- Holds the two battery sockets at the tail of an electric aircraft, where the pilot pushes in and pulls out the plugs by hand.
- Sockets: two insulated bodies, 10 mm across and 18 long behind their shoulder, axes level. The rear 9 mm is threaded for a nut 13 across flats and 3 thick.
- Plug grips are up to 15 mm across; fingers must get between them.
- Above: the flat underside of a 2 mm plate, with two M3 screws, 12 long, 9 mm either side of the middle. The socket axes lie 11 mm below that face.
- Room: 64 mm wide and 18 fore and aft under the plate.
- Current up to 80 A at 22 V, so it must insulate.
- Outdoors, up to 40 °C. 600 a year.

This is a rectangular block with four holes, and 600 a year doesn't earn a mould. It is sawn from PA6 bar, then drilled and tapped; nylon insulates the two poles.

The block is 60 x 12 x 22 mm. With 12 mm under the socket's shoulder, the nut sits from 12 to 15 mm along the 18 mm body, wholly on its thread. The height of 22 puts the sockets in the middle, 11 mm below the plate.

The sockets stand 40 mm apart, which leaves at least 25 mm between the grips for fingers. Their holes are 10.2 mm, with a small lead-in on the side where the bodies enter.

The two M3 threads run from top to bottom between the sockets, with 4.4 mm of nylon between each thread and the nearest socket hole. After the plate's 2 mm, a 12 mm screw has 10 mm of thread in the nylon.

CAD program (CadQuery, mm):

```python
"""Socket block, about its middle: z = 0 is the level of the socket axes, and the plate's underside is at z = 11."""

import cadquery as cq

LEAD_IN = 0.3
SOCKET_BLOCK = (60, 12, 22)
SOCKET_X = 20
SOCKET_SCREW_X = 9
SOCKET_SEAT = 10.2

result = (
    cq.Workplane("XY")
    .box(*SOCKET_BLOCK)
    .faces(">Y")
    .workplane(origin=(0, 0, 0))
    .rarray(2 * SOCKET_X, 1, 2, 1)
    .cskHole(SOCKET_SEAT, SOCKET_SEAT + 2 * LEAD_IN, 90)
    .faces(">Z")
    .workplane(origin=(0, 0, 0))
    .rarray(2 * SOCKET_SCREW_X, 1, 2, 1)
    .hole(3)
)
```
